At each front corner of a tracked mower's frame, something must anchor the bumper to a 5 mm steel side plate. Measured from the plate's front top corner, two horizontal M10 bolts come in from the front, 27.5 and 56.5 mm down and 12.5 mm inboard of the plate's inner face; they reach 23 mm behind the plate's front edge, where the bumper's back lies flush, and are tightened to 30 N m. A cross tube passes 79 mm below the top edge, and a 2,000 N push on the bumper's tip, 200 mm outboard, puts about 2,400 N on the near anchor and pulls the far one with about 360 N, in mud and rain, on 800 anchors a year.

The anchor has to give two bolts a deep thread and pass their load into a thin plate. I saw it from 25 mm square mild steel bar, which welds straight to the side plate. A folded bracket with weld nuts would take more pieces for the same job.

Half of 25 mm puts the bolts 12.5 mm off the plate, as asked. The bolts find 23 mm of thread, more than twice their diameter, so a bolt gives way before the thread strips. The M10 holes run right through, so the tap has free run-out and water can leave.

The post is 74 mm long. From the plate's top edge it ends 5 mm above the cross tube, and leaves 17.5 mm of bar below the lower hole's centre. The holes therefore sit 9.5 mm above and 19.5 mm below the post's middle, so the post has a right way up for welding.

CAD program (FreeCAD, mm):

```python
"""Bumper post."""

import FreeCAD as App
import Part
from FreeCAD import Vector

SEAM_Z = 392
POST, POST_H = 25, 74
BUMPER_Z = 350
BUMPER_BOLTS = (-14.5, 14.5)
POST_HOLES = [BUMPER_Z + z - SEAM_Z + POST_H / 2 for z in BUMPER_BOLTS]

post = Part.makeBox(POST, POST, POST_H, Vector(-POST / 2, -POST / 2, -POST_H / 2))
holes = [
    Part.makeCylinder(10 / 2, POST + 2, Vector(0, -POST / 2 - 1, z), Vector(0, 1, 0))
    for z in POST_HOLES
]  # M10

result = post.cut(holes)
Part.show(result)
```
